The pilot aims a toy quadcopter's camera with a finger before take-off, and the part asked for here holds the camera module and turns with it. We need 100,000 a year.

Datum: the tilt axis, along y; x is the optical axis when level, z up, in mm.

- Module: a holder 6.5 square from x -2.4 to 1, then a lens barrel 5.5 across to x 5. It is glued in, and its flat cable leaves at the back.
- Bearings: 3.25 bores in two cheeks, y 5.3 to 6.7 on each side. Both cheeks are split at z 0, and this part is laid in before their upper halves close. Rubber rings, 3 inside and 1 thick, sit between the cheeks and this part and must be squeezed to hold the angle.
- Case front wall at x -5.2, battery box above at z 5.2, ground at z -13.3.
- Travel: at least from level to 45 degrees down, with firm stops at both ends.

A drum turns in the least room, so the body is a cylinder of 4.9 mm radius round the tilt axis, 0.3 mm under the battery box. It is moulded in ABS and drawn along the optical axis.

The module goes in from the flat, open back: a nest 6.7 mm square for the holder, then a 5.7 mm bore for the barrel inside a snout 7.8 mm across. The thinnest wall, behind the holder's edge, is about 0.8 mm.

Trunnions of 3 mm reach through both cheeks. The drum's sides stand at y ±4.5, which leaves 0.8 mm for each 1 mm ring, so the rings are squeezed by 0.2 mm and give the friction.

A tab below, 7 mm wide and 1.2 mm thick, is the finger's lever, and it stays 5.3 mm off the ground. It also serves as a stop: at 55 degrees down it meets the case's front wall. At about 16 degrees up the snout's rim meets the battery box.

The part in FreeCAD (millimetres):

```python
"""Lens head."""

import math
import FreeCAD as App
import Part
from FreeCAD import Vector

DRAFT = 1
DRUM_R, DRUM_HALF, DRUM_BACK, SNOUT_D, SNOUT_X, TRUNNION_D = 4.9, 4.5, -2.6, 7.8, 5.2, 3
TAB, TAB_T, TAB_W = [(-0.9, -4.6), (1.9, -7.1)], 1.2, 7
CHEEK_Y = 5.3
CHEEK_T = 1.4
HOLDER_W, HOLDER_FRONT, BARREL_D = 6.5, 1, 5.5


def tan(angle):
    return math.tan(math.radians(angle))


def along_y(x, z, d, y0, y1):
    return Part.makeCylinder(d / 2, y1 - y0, Vector(x, y0, z), Vector(0, 1, 0))


def square(x, w):
    h = w / 2
    return Part.makePolygon([Vector(x, y, z) for y, z in [(-h, -h), (h, -h), (h, h), (-h, h), (-h, -h)]])


def slot(start, end, t, w):
    p, q = [Vector(x, -w / 2, z) for x, z in (start, end)]
    u = (q - p).normalize() * (t / 2)
    n = u.cross(Vector(0, 1, 0))
    outline = Part.Wire([
        Part.LineSegment(p + n, q + n).toShape(),
        Part.Arc(q + n, q + u, q - n).toShape(),
        Part.LineSegment(q - n, p - n).toShape(),
        Part.Arc(p - n, p - u, p + n).toShape(),
    ])
    return Part.Face(outline).extrude(Vector(0, w, 0))


def make_lens_head():
    """A drum on two trunnions, looking along +x, with a finger tab below."""
    head = along_y(0, 0, 2 * DRUM_R, -DRUM_HALF - 1, DRUM_HALF + 1)
    head = head.rotated(Vector(0, 0, 0), Vector(0, 1, 0), 180)  # seam on the side that the flat back removes

    # flat back and drafted sides
    side = [(DRUM_BACK, DRUM_HALF + DRUM_BACK * tan(DRAFT)), (0, DRUM_HALF), (SNOUT_X, DRUM_HALF - SNOUT_X * tan(DRAFT))]
    points = [Vector(x, y, -2 * DRUM_R) for x, y in [(x, -y) for x, y in side] + side[::-1]]
    outline = Part.Face(Part.makePolygon(points + points[:1]))
    head = head.common(outline.extrude(Vector(0, 0, 4 * DRUM_R))).removeSplitter()

    length = SNOUT_X - 1.5
    snout = Part.makeCone(SNOUT_D / 2 + length * tan(DRAFT), SNOUT_D / 2, length, Vector(1.5, 0, 0), Vector(1, 0, 0))
    head = head.fuse(snout).removeSplitter()
    head = head.fuse(along_y(0, 0, TRUNNION_D, -CHEEK_Y - CHEEK_T, CHEEK_Y + CHEEK_T)).removeSplitter()
    head = head.fuse(slot(*TAB, TAB_T, TAB_W)).removeSplitter()

    # nest of the camera module
    nest_w = HOLDER_W + 0.2
    back_w = nest_w + 2 * (HOLDER_FRONT - DRUM_BACK) * tan(0.5)
    head = head.cut(Part.makeLoft([square(HOLDER_FRONT, nest_w), square(DRUM_BACK, back_w)], True, True))

    length = SNOUT_X - HOLDER_FRONT
    bore_r = BARREL_D / 2 + 0.1
    bore = Part.makeCone(bore_r, bore_r + length * tan(0.5), length, Vector(HOLDER_FRONT, 0, 0), Vector(1, 0, 0))
    return head.cut(bore).removeSplitter()


result = make_lens_head()
Part.show(result)
```
